- Holds the outer ring of a robot joint's crossed roller bearing in its housing.
- Datum: the bearing's face on the output side; z points into the joint.
- Bearing: 80 mm outside, 13 mm wide, z = 0 to 13.
- A gear case reaches over the bearing from z = 9 and rests on the housing's shoulder at z = 17. The bearing must be clamped against it without play.
- Housing: 94 mm bore. Its shoulder has twelve M3 threads on an 86 mm circle; a 2.5 mm locating pin stands on the same circle, midway between two of them.
- A rubber seal in the housing presses inward on this part between z = −2.9 and −0.9.
- The turning output flange has its face at z = −4 and is 70 mm across at z = −3.5.
- The joint must not slip at 120 N m. Greased, splashed outside.
- Need: 800 a year.

This is a clamp, so it must touch the bearing and not the gear case. The ring ends at z = 8.75, which leaves 0.25 mm open, and all the screw force goes through the bearing's outer ring.

A lip 3.5 mm thick reaches 3 mm in over the bearing. Twelve M3 screws at 2,500 N load it with 124 N/mm. That bends its root by 6 × 124 × 1.5 / 3.5² = 91 MPa, or about 130 MPa allowing for the counterbores. The heads press with some 160 MPa. C45 carries both easily.

The ring is turned from tube, with an outside of 93.92 mm to slide into the housing and back the seal. The wall has no room for standard counterbores: they are 5.9 mm wide, which leaves 1 mm outside them. Close 3.2 mm holes keep the heads off their walls. The pin's hole has 0.1 mm of play, as the pin only clocks the ring.

CAD program (FreeCAD, mm):

```python
"""Large bearing ring. The bearing's face on the output side, the brief's z = 0, lies at z = -50 here; z points the same way."""

import math
import FreeCAD as App
import Part
from FreeCAD import Vector

CASE_SLIP = 0.04
EDGE, LEAD_IN = 0.3, 0.5
CLOSE_CLEARANCE = {2.5: 2.7, 3: 3.2, 4: 4.3, 6: 6.4}  # ISO 273, fine
HEAD_BORE = {2.5: (5, 2.7), 3: (5.9, 3.2), 4: (7.4, 4.2), 6: (10.5, 6.5)}  # where a wall or band leaves no more room: over a close hole, which keeps the head off its wall
COLLAR = 2
CLAMP_GAP = 0.25  # left between bearing ring and gear case, so that their screws bear on the roller bearing's outer ring
CASE_GRIP = 4
CLOCK_PIN = 2.5
PIN_PLAY = 0.1

seat = -56  # the output face
bore = 94
ring_circle = 86
ring_screws = 12
screw = 3
lip = 3.5
roller_d, roller_width = 80, 13

ring0 = seat + COLLAR + 0.5
roller0 = ring0 + lip
roller1 = roller0 + roller_width
case0 = roller1 - CASE_GRIP


def circle(d, count, z, start=0):
    """Places on a bolt circle."""
    angles = [math.radians(start + 360 * k / count) for k in range(count)]
    return [Vector(d / 2 * math.cos(a), d / 2 * math.sin(a), z) for a in angles]


def section(outline):
    """Half the section of a turned piece."""
    points = [Vector(r, 0, z) for r, z in outline]
    return Part.Face(Part.makePolygon(points + points[:1]))


def bearing_ring_outline():
    lip_r, seat_r, outer, back = roller_d / 2 - 3, roller_d / 2, bore / 2 - CASE_SLIP, case0 - CLAMP_GAP
    return [
        (lip_r, ring0),
        (outer - 0.2, ring0), (outer, ring0 + 0.2),
        (outer, back - LEAD_IN), (outer - LEAD_IN, back),
        (seat_r + EDGE, back), (seat_r, back - EDGE),
        (seat_r, roller0),
        (lip_r, roller0),
    ]


def bearing_ring_holes():
    through = case0 + 0.3 - ring0
    head_d, head_depth = HEAD_BORE[screw]
    up = Vector(0, 0, 1)
    cutters = []
    for place in circle(ring_circle, ring_screws, ring0 - EDGE, 180 / ring_screws):
        shank = Part.makeCylinder(CLOSE_CLEARANCE[screw] / 2, through + EDGE, place, up)
        head = Part.makeCylinder(head_d / 2, head_depth + EDGE, place, up)
        cutters.append(shank.fuse(head))
    # The pin that clocks gear case and bearing ring in the housing, as seen from the output.
    case_pin_place = Vector(-ring_circle / 2, 0, ring0 - EDGE)
    cutters.append(Part.makeCylinder((CLOCK_PIN + PIN_PLAY) / 2, through + EDGE, case_pin_place, up))
    return cutters


part = section(bearing_ring_outline()).revolve(Vector(0, 0, 0), Vector(0, 0, 1), 360)
part = part.cut(bearing_ring_holes())

result = part.removeSplitter()
Part.show(result)
```
